A side hatch in a steel cabinet wall is held shut by a magnet. Design the piece that the magnet pulls on, which also holds the switch that sees the hatch.
- Datum: inner face of the wall, and the middle of the magnet
- The magnet is fixed to the hatch, 18 wide and 40 high, and its face ends 14 inside the wall
- Pull 15 N
- The hatch opening begins 52 in front of the magnet's middle; only there is wall to fix to
- The piece is fixed for good, with no screws showing outside
- M8 switch, square to the wall, 25 in front of the magnet's middle, held by two nuts
- 60 a year, indoors

The magnet needs magnetic steel, and the wall is steel too, so a strip of 1.5 mm mild steel can be spot-welded to it and coated with it. Nothing shows outside.

The strip is laser-cut and bent to a Z. Its foot lies on the wall from 80 to about 57 in front of the magnet, 5 clear of the opening. A short web steps in, and the arm runs 14 behind the wall to 12 past the magnet's middle. At 60 high it covers the magnet by 10 above and below, so small errors in hanging the hatch do not matter.

The pull bends the arm with 15 N x 58 mm = 870 N mm. Its section of 60 x 1.5²/6 = 22.5 mm³ then sees 39 MPa, low for this steel.

A hole of 8.5 takes the switch, whose two nuts set its distance from the hatch.

The part in FreeCAD (millimetres):

```python
"""Hatch strike."""

import FreeCAD as App
import Part
from FreeCAD import Vector

SKIN = 1.5
CATCH_DEPTH = 14
HATCH_SWITCH_Y = -25


def upright_edges(shape, points):
    """The edges along z, centred on z = 0, at the given points."""
    return [e for e in shape.Edges if any(e.CenterOfMass.distanceToPoint(p) < 1e-3 for p in points)]


def make_hatch_strike():  # the magnet of the catch shuts on it
    foot, arm = -SKIN / 2, -CATCH_DEPTH - SKIN / 2
    half = SKIN / 2
    inside = [Vector(foot - half, -58 - half, 0), Vector(arm + half, -58 + half, 0)]
    outside = [Vector(foot + half, -58 + half, 0), Vector(arm - half, -58 - half, 0)]

    section = Part.makePolygon([
        Vector(foot - half, -80, 0),
        inside[0],
        outside[1],
        Vector(arm - half, 12, 0),
        Vector(arm + half, 12, 0),
        inside[1],
        outside[0],
        Vector(foot + half, -80, 0),
        Vector(foot - half, -80, 0),
    ])
    section.translate(Vector(0, 0, -30))
    strike = Part.Face(section).extrude(Vector(0, 0, 60))

    # bends, one thickness inside
    strike = strike.makeFillet(SKIN, upright_edges(strike, inside))
    strike = strike.makeFillet(2 * SKIN, upright_edges(strike, outside))

    # interlock switch
    hole = Part.makeCylinder(8.5 / 2, SKIN, Vector(-CATCH_DEPTH, HATCH_SWITCH_Y, 0), Vector(-1, 0, 0))
    return strike.cut(hole)


result = make_hatch_strike()
Part.show(result)
```
